On top of a desk globe's metal arm, a screw head shows at the bottom of a bore. It should be hidden, yet a repairer must get at it with a fingernail.

- The bore is 7.6 mm at its floor, 4.9 mm below the arm's end face, and widens to 7.7 mm towards the top.
- A recess above it is 11.5 mm across and 1 mm deep, with a 3 mm wide notch at its back edge.
- The screw head is 5.5 mm across and 2.4 mm high, and sits on the floor of the bore.
- The piece carries no load, but it must not fall out when the globe is turned over. It should lie flush.
- It can be fitted by hand at any angle.
- 50,000 a year, at the lowest possible cost.

A small ABS plug that holds by its own squeeze needs no glue and no second piece. It is a disc of 11 x 1 mm, which fills the recess flush, with a plug of 7.5 mm below it. In the tapered bore the plug has about 0.2 mm of play, which three ribs take up.

The plug is hollow, 6 mm at its mouth, with a wall of about 0.8 mm: a solid one would make the piece 2.2 mm thick in its middle, which could leave a sink mark on the disc. It is 1.2 mm long and stops 0.3 mm above the screw head, so the disc seats first. If it went on round the head, to 3.7 mm, its mouth would catch in the bore once a nail had lifted the disc's edge by some 0.2 mm. A 0.3 mm chamfer starts it, and its slope runs on over the ends of the ribs.

A plain plug of 7.75 mm, 3.7 mm long, would be too tight for a fingernail: the closed ABS ring (2300 MPa), squeezed by 0.09 mm on average, presses on 82 mm² of bore with about 8 MPa, which at a friction of 0.2 takes some 130 N to push in or pull out, where a nail gives about 10 N. The three ribs have 90° edges that lie on a 7.85 mm circle: only these edges are crushed, by 0.08 mm, each to a strip of about 0.16 x 0.8 mm. At about 80 MPa they hold with some 6 N, of which a nail at the disc's edge needs about half.

The moulding gate leaves a stub on the disc's rim. There the rim has a flat, 0.5 mm deep, which leaves 0.75 mm to the recess wall at its middle, where the stub is. The stub therefore can't jam, whichever way the plug is turned.

CAD program (CadQuery, mm):

```python
"""Screw cover. A plug that is pressed into the top boss, over the screw's head. Its origin is on the recess's floor, 1 mm below the arm's end face"""

import cadquery as cq

arc_out = 124
boss_end_z = arc_out - 0.1
head_seat_z = 119
head_h = 2.4
head_bore_d = 6.2
plug_d = 7.5
rib_d = 7.85  # across the edges of the three ribs, which are crushed in the bore
disc_d = 11
disc_t = 1
gate_flat = 0.5  # at the back of the screw cover's rim: it keeps the gate's vestige clear of the boss

skirt_l = boss_end_z - disc_t - head_seat_z - head_h - 0.3  # short, so that a fingernail can tilt the plug out

plug = (
    cq.Workplane("XY")
    .circle(disc_d / 2)
    .extrude(disc_t)
    .cut(
        cq.Workplane("XY", origin=(0, disc_d / 2 - gate_flat, 0))
        .box(disc_d, disc_d, disc_t, centered=(True, False, False))
    )
)
# Chamfers the plug's mouth and the ends of the ribs
lead_in = cq.Solid.makeCone(
    plug_d / 2 - 0.3, plug_d / 2 - 0.3 + skirt_l, skirt_l, pnt=cq.Vector(0, 0, -skirt_l)
)
skirt = (
    cq.Workplane("XY")
    .circle(plug_d / 2)
    .extrude(-skirt_l)
    .polarArray(rib_d / 2 - 0.4, 90, 360, 3)
    .polygon(4, 0.8)
    .extrude(-skirt_l)
    .intersect(cq.Workplane(obj=lead_in))
)
head_bore = cq.Solid.makeCone(
    head_bore_d / 2 - 0.1, head_bore_d / 2 - 0.2, skirt_l, pnt=cq.Vector(0, 0, -skirt_l)
)

result = plug.union(skirt).cut(cq.Workplane(obj=head_bore))
```
